Each arm of a 0.7 kg quadcopter ends in a point that strikes the ground first. A guard there also serves as the landing foot. The datum is the motor's axis at the arm's underside, x outward, in mm.

- The arm is 5 thick. Its flanks run from (6.8, ±10.7) to a point at (20.3, 0), rounded 0.8. It has a hole, 4.4 across, at x = 13.
- The motor sits on top and is up to 29.4 across.
- Four M3 x 8 screws, heads 5.7 across, hold the motor from below, on a 16 to 19 circle at 45 degrees. The motor must stay firmly clamped.
- The aircraft's lowest screw heads hang 4.65 below the datum and need 2 of ground clearance.
- The guard must stay on before the motor is fitted.
- 6,000 a year.

The guard has to soak up blows and snap on, so it is TPU. At 6,000 a year a mould pays, and it parts on the face that meets the arm.

A skid and a heel stand below the 2.8 mm sole. The skid reaches 7 mm down, which leaves 2.35 mm under the lowest heads. The skid is cored from below and the heel from above, so the mould fills evenly and the part stays light.

Soft plastic under every screw head would let the motor work loose. Two opposite heads therefore pass through the sole and clamp on the bare arm. The other two trap a 0.8 mm web and hold the guard; those screws enter the motor by only 2.2 mm.

Until then, a peg 4.6 across with two barbed rings grips the 4.4 hole, and a lip hooks 0.55 over the point's flanks. Above the arm the toe is cut back to a 30 mm circle for the motor.

The part in FreeCAD (millimetres):

```python
"""Tip guard. A sole under the motor pad and a toe round the arm's point; its lip and a barbed peg hold it until the motor's four M3x8 go in.
Two opposite heads pass through the sole and clamp the motor on the bare arm; the other two trap the sole's thin web.
X and Y run from the motor's axis, Z from the floor, 7 below the arm's underside."""

import math
import FreeCAD as App
import Part
from FreeCAD import Vector

ARM_T = 5
Z_ARM = 7  # underside of the arms: the guards' toes stand on the floor
Z_DECK = Z_ARM + ARM_T
M3_CLEAR = 3.2
PEG_GRIP = 0.2
LEAD_IN = 0.4
DRAFT = 1  # on the cores and walls of the moulded pieces; seats that grip have none
WHEELBASE = 225
MOTOR_PITCH = 133  # front to rear: 5 inch propellers (127) pass 6 apart, 5.1 inch ones (129.5) 3.5
MOTOR = (MOTOR_PITCH / 2, math.sqrt(WHEELBASE**2 - MOTOR_PITCH**2) / 2)
ARM_ANGLE = 57
TIP = 20.3
PAD_LOBES = [(6.8, 10.7, 4), (-2, 8.9, 7), (-12.2, 11, 4)]
NECK = (-15.5, 4.6, 5)
MOTOR_CIRCLES = (16, 19)  # 22xx and 23xx motors, four M3 on a 16 to 19 circle
PEG_X, PEG_HOLE = 13, 4.4
WAIST_Y = 23.7
CLAMP_X = 29.3
KEY_TIP, KEY_SHOULDER, KEY_HUB = 17.5, (2.5, 15), (3.5, 2.5)
TONGUE_X, ROOT_Y = 11.5, 8.6  # for the arm's inner end, drawn about the frame's centre; the guard doesn't touch it
ROOT = [(15.4, WAIST_Y, 27), (0, WAIST_Y, 0), (0, KEY_TIP, 0), (*KEY_SHOULDER, 2), (13.5, 11.2, 2), (*KEY_HUB, 0.8), (KEY_HUB[0], 0, 0.5),
        (TONGUE_X, 0, 1), (19.5, ROOT_Y, 4), (CLAMP_X, ROOT_Y, 3), (CLAMP_X, 23.5, 30)]
SOLE_T, SOLE_ROUND, SOLE_HOLE = 2.8, 0.6, 5.5
SOLE_OUTLINE = [(-15.9, 5.8, 3), (-12.2, 11.2, 4), (-2, 10.1, 7), (7.1, 11.6, 4.8), (TIP + 1, 0, 2)]
HEEL_X, HEEL, HEEL_Z = -12.8, (5, 16), 2.4
HEEL_CORE, HEEL_WALL = (2.8, 13.6), 1.1
SKID = [(Z_ARM, [(6.5, 10.4, 2), (14.6, 7.9, 5), (24.9, 0, 2.5)]), (3.8, [(8, 9.3, 2), (15, 7, 5), (24.8, 0, 2.6)]),
        (1, [(12, 4.8, 2), (16.4, 5.2, 3), (24.5, 0, 2.7)]), (0, [(13.8, 3, 1.4), (17.4, 3.9, 2), (23.8, 0, 2.4)])]
TOE_X, TOE_H, TOE_ROUND = 13.2, 6.2, 1.2
TOE_LIP = 0.9  # along the arm: the toe's lip hooks 0.55 over both flanks of the point, and slopes back as a lead-in
MOTOR_ROOM = 30  # above the arm the toe keeps clear of 2207 and 2306 motors, 29.4 across at most
PEG_NECK, BARB, BARB_PITCH, BARB_COUNT = 0.8, 0.2, 1.1, 2  # barbed rings on the peg
SOLE_FLOOR = 0.8  # sole and skid are cored from below, up to this web
SOLE_CORE = [(-10.2, 9.8, 1.5), (-2, 9.1, 7), (7.7, 10.1, 3), (14.8, 3.4, 5), (22.5, 0, 1.2)]
HEAD_ROOM = 6  # round the heads of the screws underneath


def mirrored(corners):
    return [(x, -y, *r) for x, y, *r in reversed(corners)]


def whole(half):
    return half + [c for c in mirrored(half) if c[1] != 0]


def profile(corners, z, inset=0):
    """A closed wire with rounded corners at height z, drawn inwards by inset."""
    if sum(a[0] * b[1] - a[1] * b[0] for a, b in zip(corners, corners[1:] + corners[:1])) < 0:
        corners = corners[::-1]
    points = [Vector(c[0], c[1], z) for c in corners]
    bends = []
    for i, point in enumerate(points):
        a = (point - points[i - 1]).normalize()
        b = (points(i + 1) if callable(points) else points[(i + 1) % len(points)]) - point
        b.normalize()
        turn = a.x * b.y - a.y * b.x
        spread = 1 + a.dot(b)
        corner = point + Vector(-a.y - b.y, a.x + b.x, 0) * (inset / spread)
        radius = corners[i][2]
        if radius == 0:
            bends.append((corner, None, corner))
            continue
        radius -= math.copysign(inset, turn)
        reach = radius * abs(turn) / spread
        middle = corner + (b - a).normalize() * (math.hypot(radius, reach) - radius)
        bends.append((corner - a * reach, middle, corner + b * reach))
    edges = []
    for (start, middle, end), following in zip(bends, bends[1:] + bends[:1]):
        if middle is not None:
            edges.append(Part.Arc(start, middle, end).toShape())
        if (following[0] - end).Length > 1e-6:
            edges.append(Part.LineSegment(end, following[0]).toShape())
    return Part.Wire(edges)


def drafted(corners, z, height):
    """A solid from z up or down by height, narrowing by the draft."""
    inset = abs(height) * math.tan(math.radians(DRAFT))
    return Part.makeLoft([profile(corners, z), profile(corners, z + height, inset)], True, True)


def rounded(shape, z, radius):
    """The shape with its edges at height z filleted."""
    return shape.makeFillet(radius, [e for e in shape.Edges if abs(e.CenterOfMass.z - z) < 1e-4])


def heel_corners(width, length, radius):
    return whole([(HEEL_X - width / 2, length / 2, radius), (HEEL_X + width / 2, length / 2, radius)])


def on_arm(x, y, *radius):
    """A point of the frame in the rear right arm's own axes."""
    v = App.Rotation(Vector(0, 0, 1), -ARM_ANGLE).multVec(Vector(x - MOTOR[0], y - MOTOR[1], 0))
    return (v.x, v.y, *radius)


ARM_OUTLINE = [(TIP, 0, 0.8), *PAD_LOBES, NECK, *[on_arm(*c) for c in ROOT], *mirrored([*PAD_LOBES, NECK])]


def motor_slots(height, width=M3_CLEAR, count=4):
    inner, outer = MOTOR_CIRCLES[0] / 2, MOTOR_CIRCLES[1] / 2
    r = width / 2
    wire = Part.Wire([
        Part.LineSegment(Vector(inner, -r, 0), Vector(outer, -r, 0)).toShape(),
        Part.Arc(Vector(outer, -r, 0), Vector(outer + r, 0, 0), Vector(outer, r, 0)).toShape(),
        Part.LineSegment(Vector(outer, r, 0), Vector(inner, r, 0)).toShape(),
        Part.Arc(Vector(inner, r, 0), Vector(inner - r, 0, 0), Vector(inner, -r, 0)).toShape(),
    ])
    slot = Part.Face(wire).extrude(Vector(0, 0, height))
    return [slot.rotated(Vector(0, 0, 0), Vector(0, 0, 1), 45 + k * 360 / count) for k in range(count)]


# sole and heel
guard = rounded(drafted(whole(SOLE_OUTLINE), Z_ARM, -SOLE_T), Z_ARM - SOLE_T, SOLE_ROUND)
heel = rounded(drafted(heel_corners(*HEEL, 2 * HEEL_WALL), Z_ARM, HEEL_Z - Z_ARM), HEEL_Z, HEEL_WALL)
guard = guard.fuse(heel).removeSplitter()
guard = guard.cut(drafted(heel_corners(*HEEL_CORE, HEEL_WALL), Z_ARM, HEEL_Z + HEEL_WALL - Z_ARM))

# skid
skid = Part.makeLoft([profile(whole(half), z) for z, half in SKID], True, False, False, 8)
guard = guard.fuse(skid).removeSplitter()

# toe
toe = rounded(drafted(whole(SKID[0][1]), Z_ARM, TOE_H), Z_ARM + TOE_H, TOE_ROUND)
toe = toe.common(Part.makeBox(20, 40, 20, Vector(TOE_X, -20, 0)))
toe = toe.cut(Part.Face(profile(ARM_OUTLINE, Z_ARM)).extrude(Vector(0, 0, ARM_T)))
lip = Part.Face(profile(ARM_OUTLINE, Z_DECK)).translated(Vector(-TOE_LIP, 0, 0))
toe = toe.cut(lip.extrude(Vector(TOE_LIP, 0, TOE_H - ARM_T).normalize() * TOE_H))
toe = toe.cut(Part.makeCylinder(MOTOR_ROOM / 2, TOE_H, Vector(0, 0, Z_DECK)))
guard = guard.fuse(toe).removeSplitter()

# peg
r = (PEG_HOLE + PEG_GRIP) / 2
feet = [PEG_NECK + k * BARB_PITCH for k in range(BARB_COUNT)]
top = feet[-1] + BARB_PITCH
section = [(0, 0), (r, 0), *[p for z in feet for p in ((r, z), (r + BARB, z + BARB))], (r - LEAD_IN, top), (0, top), (0, 0)]
peg = Part.Face(Part.makePolygon([Vector(PEG_X + x, 0, Z_ARM + z) for x, z in section]))
peg = peg.revolve(Vector(PEG_X, 0, 0), Vector(0, 0, 1), 360)
guard = guard.fuse(peg).removeSplitter()

# core, screws and the motor's shaft
guard = guard.cut(drafted(whole(SOLE_CORE), 0, Z_ARM - SOLE_FLOOR))
guard = guard.cut(motor_slots(Z_ARM))
guard = guard.cut(motor_slots(Z_ARM - SOLE_FLOOR, HEAD_ROOM))
guard = guard.cut(motor_slots(Z_ARM, HEAD_ROOM, count=2))
guard = guard.cut(Part.makeCylinder(SOLE_HOLE / 2, Z_DECK))

result = guard.removeSplitter()
Part.show(result)
```
